This cover closes the front half of a benchtop wafer handler, above and before its control panel. Origin on the bench under the column's axis; x to the operator, z up; millimetres.
- Side walls: inner faces at y ±103.5. An M3 screw comes through each at x 10 and at x 148, z 175.3, to hold the cover.
- Outer faces: top z 184.5, front x 158. The control panel lies behind, at z 183.3 and x 156.8.
- A turning drum, 55 across, passes the top at the origin. Another cover takes over from x 0 backwards.
- Keep the controls free: on top from x 93.5 forward, y ±81, and out to y 89.7 between x 93.5 and 138.5; in front y ±81 above z 132.5.
- A lamp at (99.5, 58) needs 16 clear.
- Setting switches: y ±28, z 47 to 60.
- A flap shuts against the front, up to z 64.8, but only to z 54.5 in two finger notches, 14.5 wide at y ±81.5. Its 6 mm magnet at y 55, z 48.5 stays uncovered.
- Wiped with isopropanol; 200 a year.

The cover carries no load, so 1.2 mm DC01 sheet with a single bend will do. Laser cutting needs no tool at 200 a year, and paint stands the wiping.

It is 206.6 mm wide, which leaves 0.2 mm to each wall. Four bent lugs with M3 clinch nuts, parts of their own, are spot-welded under the top before painting and take the walls' screws. Around the drum I cut half of a 58 mm circle, 1.5 mm clear; the next cover supplies the other half.

The controls run over the front edge, so I cut one opening through the bend rather than two windows with a bar between them. Top and front then hang together by a 22 mm strip at each side. The opening steps out to y 89.7 for the last key, and a 16 mm scallop clears the lamp.

The lower edge stops at z 52. That is 0.5 mm above the magnet, and the flap still overlaps it by 12.8 mm, or 2.5 mm at the finger notches. A notch 62 mm wide rises to z 62 and leaves a rim of 2 to 3 mm round the setting switches.

The model, in OpenSCAD:

```openscad
// Front cover.

$fn = 192;
eps = 0.01;

SHEET = 1.2;  // covers; their inside bend radius is one thickness
BEND_ZONE = 3;
WIDTH = 215;
WALL = 4;
INNER = WIDTH / 2 - WALL;
X_FRONT = 160;
Z_BASE = 25;
Z_TOP = 227;
X_FACE = 158;
Z_DECK = 184.5;
COVER_HALF = INNER - 0.2;
DECK_HOLE = 58;
COVER_FOOT = 52;
SETTING_WINDOW = [-28, 28, 47, 60];  // wafer size and dwell switches behind the flap
SETTING_RIM = 3;
SETTING_R = 2;
PANEL_X = X_FACE - SHEET;
// what the front cover leaves open
OPENING_HALF = 81;
OPENING_LOW = 132.5;
OPENING_BACK = 93.5;
OPENING_R = 5;
KEY_BAY = [138.5, 89.7];
LAMP_BAY = 16;
OPENING = [
    [X_FRONT, -OPENING_HALF],
    [X_FRONT, OPENING_HALF],
    [KEY_BAY[0], OPENING_HALF, 1],
    [KEY_BAY[0], KEY_BAY[1], 3],
    [OPENING_BACK, KEY_BAY[1], OPENING_R],
    [OPENING_BACK, -OPENING_HALF, OPENING_R]
];
LAMP_AT = [99.5, 58];
Z_BRIDGE = 160;

FRONT_COVER_FOLD = [
    [0, Z_DECK - SHEET],
    [0, Z_DECK],
    [X_FACE, Z_DECK, 2 * SHEET],
    [X_FACE, COVER_FOOT],
    [PANEL_X, COVER_FOOT],
    [PANEL_X, Z_DECK - SHEET, SHEET]
];

function xy(c) = [c[0], c[1]];
function toward(a, b) = (xy(b) - xy(a)) / norm(xy(b) - xy(a));

// Arc that rounds the square corner c between its neighbours a and b.
function arc(a, c, b, r) =
    let (u = toward(c, a), v = toward(c, b), steps = ceil($fn / 4))
    [for (i = [0 : steps])
        let (t = 90 * i / steps)
        xy(c) + r * (1 - sin(t)) * u + r * (1 - cos(t)) * v];

// An outline through square corners [u, v] or [u, v, radius].
module outline(corners) {
    n = len(corners);
    polygon([
        for (i = [0 : n - 1])
            let (c = corners[i])
            each len(c) == 3
                ? arc(corners[(i + n - 1) % n], c, corners[(i + 1) % n], c[2])
                : [c]
    ]);
}

module prism(corners, z0, z1) {
    translate([0, 0, z0])
        linear_extrude(z1 - z0)
            outline(corners);
}

// Bent sheet: its section through corners (x, z), from y0 to y1.
module folded(corners, y0, y1) {
    translate([0, y1, 0])
        rotate([90, 0, 0])
            linear_extrude(y1 - y0)
                outline(corners);
}

module disc(d, z0, z1) {
    translate([0, 0, z0])
        cylinder(d = d, h = z1 - z0);
}

// A block with round corners, cut through the front panel.
module window(y0, y1, z0, z1, x0, x1, r) {
    translate([x0, 0, 0])
        rotate([90, 0, 90])
            linear_extrude(x1 - x0)
                outline([[y0, z0, r], [y1, z0, r], [y1, z1, r], [y0, z1, r]]);
}

left = SETTING_WINDOW[0];
right = SETTING_WINDOW[1];
top = SETTING_WINDOW[3];

difference() {
    folded(FRONT_COVER_FOLD, -COVER_HALF, COVER_HALF);
    disc(DECK_HOLE, Z_BRIDGE, Z_DECK + eps);
    prism(OPENING, Z_DECK - BEND_ZONE, Z_DECK + eps);
    translate([LAMP_AT[0], LAMP_AT[1], 0])
        disc(LAMP_BAY, Z_DECK - SHEET - eps, Z_DECK + eps);
    window(-OPENING_HALF, OPENING_HALF, OPENING_LOW, Z_TOP,
           X_FACE - BEND_ZONE, X_FACE + eps, OPENING_R);
    window(left - SETTING_RIM, right + SETTING_RIM, Z_BASE, top + SETTING_R,
           PANEL_X - eps, X_FACE + eps, SETTING_R);
}
```
